We need 100,000 lower halves a year for a cleanroom wafer box, used up to 55 °C, washed in isopropanol, and loaded by 7 N of wafers, 30 N of cover springs and 70 N of stacked boxes. Heights are from the table, other positions from the box's centre: a wafer carrier stands at 11 mm on two rails 95 mm apart, 2.4 mm thick and 123.6 mm long, each with a central notch about 1.5 mm wide, and its walls curve at about 78 mm radius round an axis 100 mm up; the cover's skirt lands at 87 mm, 203 x 163.5 mm outside, 1.8 mm thick and 9.5 mm deep, its top edge bevelled 3.5 mm over 21 mm at the middle of each end, with two 10 x 3.4 mm eyes in each 163.5 mm side, 17 mm off its middle, lower edges at 90.85 mm. Gloved hands lift the box and pull the skirt free, and 3.8 mm pads on the box below, starting 63 mm across and 61 mm along, locate it.

The carrier must drop in easily yet stay centred. Each rail lands in four forks that flare at 32° and leave 0.4 mm a side; a thin rib enters its notch, and stops 0.6 mm beyond the rail's ends catch it if a lengthwise knock bends that rib.

Injection-moulded natural PP suits the washing and the volume. Walls are 2 mm. The carrier's curved walls leave the lower corners free, so a hand recess 75 mm wide goes into each side.

A lip 9.2 mm high, notched under the skirt's bevels, stands inside it with 0.3 mm of play. On each side it carries two lugs, 8 mm wide, which grip the skirt by 1.4 mm; their 30° ramps push it outward on closing. Below them, a pocket 64 mm wide leaves 14.7 mm under the skirt for fingertips. Side slides form the pockets and the lugs' undersides.

Steps 3.8 mm high under the corners take the pads below. The sprue stub sits in a 0.6 mm dimple, so the base stands flat.

CAD program (build123d, mm):

```python
"""Base."""

from math import radians, tan
from build123d import *

LENGTH, WIDTH, HEIGHT = 203, 163.5, 184.8
WALL, RIM_WALL = 2, 1.8
FINE_DRAFT, DRAFT, WALL_DRAFT, STEP_DRAFT = 0.55, 1, 2.5, 5
EDGE_R, ROOT_R = 2.5, 0.8
LEAD_IN = 20  # angle of the ramps that guide one piece into another
FAR = 250  # length of a through cut
BOTH_WAYS = (Rot(Z=0), Rot(Z=180))
RIM_R = 16
BAND_Z, SEAM_Z, FLANGE_Z = 70.5, 87, 98.5
KEY_WIDTH, KEY_DEPTH, KEY_FLANK = 21, 3.5, 55
LIP_PLAY, LIP_CHAMFER = 0.3, 0.9
LIP_INSET, LIP_Z = RIM_WALL + LIP_PLAY, FLANGE_Z - WALL - LIP_PLAY
TUB_LENGTH, TUB_WIDTH, TUB_R = 192, 153.5, 10  # at the seam
PANEL_X, PANEL_Y = 65.5, 68.5  # sunk end panel, at the table
RECESS_Y, RECESS_FOOT_X = 37.5, 52
RECESS_KNEE, RECESS_BACK = (54.5, 26), (88, 59)  # x and z at both ends of its sloping roof
TUNNEL_FOOT_X, TUNNEL_X, TUNNEL_Z = 42.5, 39, 17
BULGE_R, BULGE_Y, BULGE_Z = 70, 60, 7.5
STEP_X, STEP_Y = 61, 57.5
SEAT_YS, SEAT_Z, SEAT_PLAY = (-52, -26, 26, 52), 11, 0.4
FORK_Z, FORK_FLARE = 20, 32
RIB_LENGTH, RIB_T, RIB_Z = 16, 1.4, 15
END_STOP_Z, END_PLAY = 24, 0.6
GATE_D, DIMPLE_D, DIMPLE_DEPTH = 4.6, 14, 0.6
SHOULDER_Z = 181
POCKET_WIDTH, POCKET_Z = 64, BAND_Z + RIM_WALL
POCKET_X, LEDGE_Z = 89, 91
LUG_Y, LUG_WIDTH, LUG_GRIP, LUG_LAND, LUG_RAMP = 17, 8, 1.4, 0.5, 30
SKIRT_X = LENGTH / 2 - RIM_WALL
RAIL_X = 47.5
RAIL_T = 2.4
END_Y = 61.8


def slope(angle):
    return tan(radians(angle))


def both_sides(half):
    """A symmetric outline from the points of its +X half."""
    return half + [(-x, z) for x, z in reversed(half)]


def drafted_block(length, width, radius, z, height, draft, at=(0, 0)):
    """A block that narrows away from the plane z: upward, or downward if its height is negative."""
    with BuildPart(mode=Mode.PRIVATE) as block:
        with BuildSketch():
            RectangleRounded(length, width, radius) if radius else Rectangle(length, width)
        extrude(amount=abs(height), taper=draft)
    return Pos(*at, z) * Rot(X=0 if height > 0 else 180) * block.part


def drafted_slab(half_y, z, reach, draft):
    """All that lies between two drafted faces, which stand at +-half_y at the height z."""
    with BuildPart(mode=Mode.PRIVATE) as slab:
        with BuildSketch(Plane.YZ):
            Polygon(both_sides([(half_y + h * slope(draft), z - h) for h in (reach, -reach)]), align=None)
        extrude(amount=FAR, both=True)
    return slab.part


def rim_block(inset, z0, z1):
    """The rim's outline less an inset, narrowing from z0 to z1."""
    return drafted_block(LENGTH - 2 * inset, WIDTH - 2 * inset, RIM_R - inset, z0, z1 - z0, DRAFT)


def rim_keys(inset):
    """The bevel at the middle of each end rim, which keys the lid into the base's lip."""
    face = Plane((0, (KEY_DEPTH - WIDTH) / 2, FLANGE_Z - KEY_DEPTH / 2), x_dir=(1, 0, 0), z_dir=(0, -1, 1))
    with BuildPart(mode=Mode.PRIVATE) as keys:
        with BuildSketch(face.offset(-inset)):
            Polygon(both_sides([(KEY_WIDTH / 2 + inset + v / slope(KEY_FLANK), v) for v in (-KEY_DEPTH, KEY_DEPTH)]), align=None)
        extrude(amount=KEY_DEPTH)
        mirror(about=Plane.XZ)
    return keys.part


def creases(part, convex):
    """The sharp outside or inside edges of a shell's body, but for those round its mouth."""
    beside, found = {}, ShapeList()
    for face in part.faces():
        for edge in face.edges():
            beside.setdefault(edge, []).append(face)
    for edge, faces in beside.items():
        at = edge @ 0.5
        a, b = faces[0].normal_at(at), faces[-1].normal_at(at)
        if a.dot(b) < 0.98 and not SEAM_Z - 1 < at.Z < FLANGE_Z + 1 and part.is_inside(at + (a - b) * 0.1) != convex:
            found.append(edge)
    return found


def tub(inset):
    """The base below the seam as a solid: its outside at inset 0, its room at inset WALL."""
    back_top = (RECESS_BACK[0] + (FLANGE_Z - RECESS_BACK[1]) * slope(DRAFT), FLANGE_Z)
    with BuildPart(mode=Mode.PRIVATE) as recesses:
        with BuildSketch(Plane.XZ) as side:
            Polygon((RECESS_FOOT_X, -1), (LENGTH, -1), (LENGTH, FLANGE_Z), back_top, RECESS_BACK, RECESS_KNEE, align=None)
            fillet(side.vertices().filter_by_position(Axis.Y, 0, BAND_Z), 3 * WALL)
            offset(amount=inset)
        extrude(amount=FAR, both=True)
        add(drafted_slab(RECESS_Y + inset, 0, FAR, DRAFT), mode=Mode.INTERSECT)
        mirror(about=Plane.YZ)
    with BuildPart(mode=Mode.PRIVATE) as bulge:
        with BuildSketch(Plane.XZ):
            with Locations((0, BULGE_Z + BULGE_R)):
                Circle(BULGE_R - inset)
        extrude(amount=FAR, both=True)
        add(drafted_slab(BULGE_Y - inset, TUNNEL_Z, TUNNEL_Z - BULGE_Z + 1, -STEP_DRAFT), mode=Mode.INTERSECT)
    with BuildPart(mode=Mode.PRIVATE) as body:
        add(drafted_block(TUB_LENGTH - 2 * inset, TUB_WIDTH - 2 * inset, TUB_R - inset, SEAM_Z, inset - SEAM_Z, WALL_DRAFT))
        add(recesses.part, mode=Mode.SUBTRACT)
        # End panels, sunk between the corner posts
        with BuildSketch():
            with GridLocations(0, 2 * PANEL_Y + WIDTH, 1, 2):
                Rectangle(2 * (PANEL_X + inset), WIDTH + 2 * inset)
        extrude(amount=FLANGE_Z, taper=WALL_DRAFT, mode=Mode.SUBTRACT)
        # Tunnel between the rail troughs, with the floor bulging into it
        with BuildSketch(Plane.XZ) as tunnel:
            Polygon(both_sides([(TUNNEL_FOOT_X, -1), (TUNNEL_X, TUNNEL_Z)]), align=None)
            fillet(tunnel.vertices().group_by(Axis.Y)[-1], WALL / 2)
            offset(amount=inset)
        extrude(amount=FAR, both=True, mode=Mode.SUBTRACT)
        add(bulge.part)
        # Stacking steps, which take the pads of the lid below
        with BuildSketch():
            with GridLocations(2 * STEP_X + WIDTH, 2 * STEP_Y + WIDTH, 2, 2):
                Rectangle(WIDTH + 2 * inset, WIDTH + 2 * inset)
        extrude(amount=HEIGHT - SHOULDER_Z + inset, taper=STEP_DRAFT, mode=Mode.SUBTRACT)
        fillet(creases(body.part, convex=False), ROOT_R + inset)
        fillet(creases(body.part, convex=True), EDGE_R - inset)
    return body.part


def pocket():
    """The finger pocket behind the +X skirt; its roof carries the lugs."""
    height = LEDGE_Z - POCKET_Z - 2 * (SKIRT_X - POCKET_X) * slope(FINE_DRAFT)
    with BuildPart(mode=Mode.PRIVATE) as hollow:
        with BuildSketch(Plane.YZ.offset(POCKET_X)):
            with Locations((0, (POCKET_Z + LEDGE_Z) / 2)):
                Rectangle(POCKET_WIDTH, height)
        extrude(amount=LENGTH / 2 + 1 - POCKET_X, taper=-FINE_DRAFT)
    return hollow.part


# For each of the cassette's rails: a ramped stop at both ends, forks as wide as the trough, and a rib for its notch
with BuildPart(mode=Mode.PRIVATE) as end_stops:
    add(drafted_block(RIB_T, WIDTH, 0, 0, END_STOP_Z, FINE_DRAFT, (RAIL_X, 0)))
    with BuildSketch(Plane.YZ):
        stop_y = END_Y + END_PLAY
        Polygon(both_sides([(stop_y - SEAT_Z * slope(FINE_DRAFT), 0), (stop_y + (RIB_Z - SEAT_Z) * slope(FINE_DRAFT), RIB_Z),
                            (stop_y + (END_STOP_Z - RIB_Z) * slope(LEAD_IN), END_STOP_Z)]), align=None)
    extrude(amount=FAR, mode=Mode.SUBTRACT)
with BuildPart(mode=Mode.PRIVATE) as ribs:
    for y in SEAT_YS:
        add(drafted_block(RIB_LENGTH, RIB_T, 0, 0, FORK_Z, FINE_DRAFT, (RAIL_X, y)))
    with BuildSketch(Plane.XZ):
        with Locations((RAIL_X, SEAT_Z)):
            Polygon(both_sides([(RAIL_T / 2 + SEAT_PLAY + h * slope(FORK_FLARE), h) for h in (0, FORK_Z)]), align=None)
    extrude(amount=FAR, both=True, mode=Mode.SUBTRACT)
    add(drafted_block(RIB_LENGTH, RIB_T, 0, 0, RIB_Z, FINE_DRAFT, (RAIL_X, 0)))
    add(end_stops.part)
    mirror(about=Plane.YZ)
with BuildPart(mode=Mode.PRIVATE) as lugs:
    root_x, tip_x = SKIRT_X - RIM_WALL / 2, SKIRT_X + LUG_GRIP
    with BuildSketch(Plane.XZ.offset(LUG_Y), Plane.XZ.offset(-LUG_Y)):
        Polygon((root_x, SEAM_Z), (tip_x, SEAM_Z), (tip_x, LEDGE_Z + LUG_LAND),
                (root_x, LEDGE_Z + LUG_LAND + (tip_x - root_x) / slope(LUG_RAMP)), align=None)
    extrude(amount=LUG_WIDTH / 2, both=True)
with BuildPart() as base:
    # Rim band, hanging from a flange, and the inset lip with its lead-in
    add(rim_block(0, SEAM_Z, BAND_Z))
    fillet(base.edges().group_by(Axis.Z)[0], ROOT_R)
    add(rim_block(RIM_WALL, BAND_Z, SEAM_Z - WALL), mode=Mode.SUBTRACT)
    add(rim_block(LIP_INSET, SEAM_Z, LIP_Z))
    chamfer(base.edges().group_by(Axis.Z)[-1], LIP_CHAMFER)
    add(rim_block(LIP_INSET + RIM_WALL, LIP_Z, SEAM_Z), mode=Mode.SUBTRACT)
    add(rim_keys(LIP_INSET), mode=Mode.SUBTRACT)
    add(tub(0))
    add(tub(WALL) - ribs.part, mode=Mode.SUBTRACT)
    # The sprue is nipped off inside a dimple; its stub is drawn at the most that may stay
    with BuildSketch():
        with Locations((RAIL_X, 0)):
            Circle(DIMPLE_D / 2)
            Circle(GATE_D / 2, mode=Mode.SUBTRACT)
    extrude(amount=DIMPLE_DEPTH, mode=Mode.SUBTRACT)
    # Latch housings, drafted both ways from the seam
    inner = POCKET_X - WALL
    for turn in BOTH_WAYS:
        for outer, z in ((LENGTH / 2 - LIP_INSET - RIM_WALL / 2, LEDGE_Z + WALL), (LENGTH / 2 - (RIM_WALL + ROOT_R) / 2, BAND_Z)):
            add(turn * drafted_block(outer - inner, POCKET_WIDTH + 2 * WALL, 0, SEAM_Z, z - SEAM_Z, DRAFT, ((inner + outer) / 2, 0)))
        add(turn * lugs.part)
        add(turn * pocket(), mode=Mode.SUBTRACT)

result = base.part
```
